Design the long side member of a solar panel's frame: 2172 mm long, 30 mm deep, mitred at 45° to the short sides. Measure from the frame's outside and front. The glass laminate is 4.58 mm thick; its edge lies 3 mm in and its face 4.4 mm down, bedded in silicone. Cells start 16.5 mm in and must not be covered.

At each end an L-shaped key with 30 mm legs is pressed in. It is 15.2 mm high, 8.88 mm over its teeth and 7.88 mm between them. A press then dents the wall into the teeth.

M8 bolts with 16 mm washers fix the rail from behind, in pairs 400, 1200 or 1400 mm apart. An M4 earth screw is also needed. Wind pulls forward with 1.56 N/mm, with fixings 1200 or 1400 mm apart, and with 0.78 N/mm, with fixings 400 mm apart. Outdoors for 25 years; water must drain. 1,000,000 a year.

A constant section with a closed chamber calls for an extrusion: 6061-T6, anodised, then sawn, pierced and milled.

The 12 mm lip laps the glass by 9 mm and stops 4.5 mm short of the cells. The slot is 6.1 mm high, which leaves silicone on both faces of the laminate, and a small nose on the lip keeps it in. The chamber is 8.8 mm wide, so the key's teeth bite by 0.08 mm. Ribs leave 15.4 mm for its height.

The rear flange is 33 x 2.6 mm. Its slots lie 21 mm in, so a 16 mm washer clears the chamber wall by 1 mm. With fixings 1400 mm apart, wind gives 267 Nm at mid-span; over 1365 mm³ that is 195 MPa, against a yield of about 240. Fixings 400 mm apart are the worst case: the 886 mm overhangs give 307 Nm at the slots, which leave 1300 mm³, so 236 MPa. That is barely under yield, and this pair must take no more than its 0.78 N/mm.

Slots across the foot of the chamber's inner wall, 60 mm from each end, drain chamber and trough. These are milled, since a punch would meet the wall end-on and crush it. At each key the wall is dented 0.7 mm over 9 x 10 mm.

The part in CadQuery (millimetres):

```python
"""Long rail."""

import cadquery as cq

HEIGHT = 2172
DEPTH = 30
LIP_W, LIP_T, LIP_BEVEL = 12, 3.5, 1.5
LIP_NOSE = LIP_T + 0.4
RAIL_WALL, SLOT_WALL, RAIL_R = 1.6, 2, 0.4
SHELF_AT = 9.6
FLANGE_T = 2.6
LONG_FLANGE = 33
CHAMBER_W, CHAMBER_AT = LIP_W - 2 * RAIL_WALL, SHELF_AT + RAIL_WALL
CHAMBER_H = DEPTH - FLANGE_T - CHAMBER_AT
SLOT_L, SLOT_W, SLOT_LINE = 14, 9, 21  # for M8 bolts with 16 mm washers to the mounting rails
SLOT_SPANS = (400, 1200, 1400)  # of the pairs of slots in a long rail; the first takes a tracker's short purlin, to 1200 Pa
EARTH_D, EARTH_SPAN = 4.2, 200  # for an M4 earth bolt with nut and toothed washer, IEC 61730
DRAIN_L, DRAIN_W, DRAIN_H, DRAIN_END, DRAIN_LINE = 12, 4, 3.5, 60, 9  # across the web's foot: drains chamber and trough
GUIDE_W, GUIDE_H = 2.5, 0.4  # ribs in the chamber that level the key
KEY_BITE = 0.08
TOOTH_PITCH, TOOTH_H, TOOTH_TIP, TOOTH_START = 3, 1, 0.3, 12
DENT_AT, DENT_L, DENT_W, DENT_H = 19.6, 3 * TOOTH_PITCH, 10, 0.7  # crimp in the chamber's inner wall


def rail_section(flange):
    """Slot for the laminate, with a nose that keeps the silicone in; chamber for the keys; rear flange. Lip and flange take the bending."""
    floor = DEPTH - FLANGE_T
    outline = [(0, 0), (LIP_W - LIP_BEVEL, 0), (LIP_W, LIP_BEVEL), (LIP_W, LIP_NOSE), (LIP_W - LIP_BEVEL / 2, LIP_NOSE),
               (LIP_W - LIP_BEVEL, LIP_T), (SLOT_WALL, LIP_T), (SLOT_WALL, SHELF_AT), (LIP_W, SHELF_AT),
               (LIP_W, floor), (flange, floor), (flange, DEPTH), (0, DEPTH), (0, 0)]
    chamber = (
        cq.Sketch()
        .rect(CHAMBER_W, CHAMBER_H)
        .vertices()
        .fillet(RAIL_R)
        .reset()
        .push([(0, -CHAMBER_H / 2), (0, CHAMBER_H / 2)])
        .rect(GUIDE_W, 2 * GUIDE_H, mode="s")
        .reset()
    )
    return (
        cq.Sketch()
        .polygon(outline)
        .vertices()
        .fillet(RAIL_R)
        .reset()
        .push([(LIP_W / 2, CHAMBER_AT + CHAMBER_H / 2)])
        .face(chamber, mode="s")
        .reset()
    )


length = HEIGHT
flange = LONG_FLANGE

part = cq.Workplane("YZ").placeSketch(rail_section(flange)).extrude(length / 2, both=True)

# mitres
mitred = (
    cq.Workplane("XY")
    .polyline([(-length / 2, 0), (length / 2, 0), (length / 2 - flange, flange), (flange - length / 2, flange)])
    .close()
    .extrude(DEPTH)
)
part = part.intersect(mitred)

part = (
    part.copyWorkplane(cq.Workplane("XY", origin=(0, DRAIN_LINE, DEPTH)))
    .rarray(length - 2 * DRAIN_END, 1, 2, 1)
    .slot2D(DRAIN_L, DRAIN_W, 90)
    .cutBlind(-DRAIN_H)
)

slot_plane = cq.Workplane("XY", origin=(0, SLOT_LINE, DEPTH))
for span in SLOT_SPANS:
    part = part.copyWorkplane(slot_plane).rarray(span, 1, 2, 1).slot2D(SLOT_L, SLOT_W).cutBlind(-FLANGE_T)
part = part.copyWorkplane(slot_plane).rarray(EARTH_SPAN, 1, 2, 1).circle(EARTH_D / 2).cutBlind(-FLANGE_T)

# once the mitre is shut, the wall is pressed to the roots of three teeth: that takes up any play and bonds the rails for earthing
key_seat = (-length / 2 + RAIL_WALL, RAIL_WALL, CHAMBER_AT + CHAMBER_H / 2)
crest = CHAMBER_W + KEY_BITE
root = crest - TOOTH_H
fill = cq.Workplane("XY", origin=key_seat)  # wall that flows between the key's teeth
for i in (1, 2, 3):
    x = TOOTH_START + i * TOOTH_PITCH
    fill = fill.polyline([
        (x + TOOTH_TIP, crest), (x + TOOTH_TIP + TOOTH_H, root), (x + TOOTH_PITCH, root), (x + TOOTH_PITCH, crest),
    ]).close()
fill = fill.extrude(DENT_W / 2, both=True)
dent = (
    cq.Workplane("XY", origin=key_seat)
    .center(DENT_AT, CHAMBER_W + RAIL_WALL - DENT_H / 2)
    .box(DENT_L, DENT_H, DENT_W)
)
part = part.union(fill).union(fill.mirror("YZ", (0, 0, 0)))
part = part.cut(dent).cut(dent.mirror("YZ", (0, 0, 0)))

result = part
```
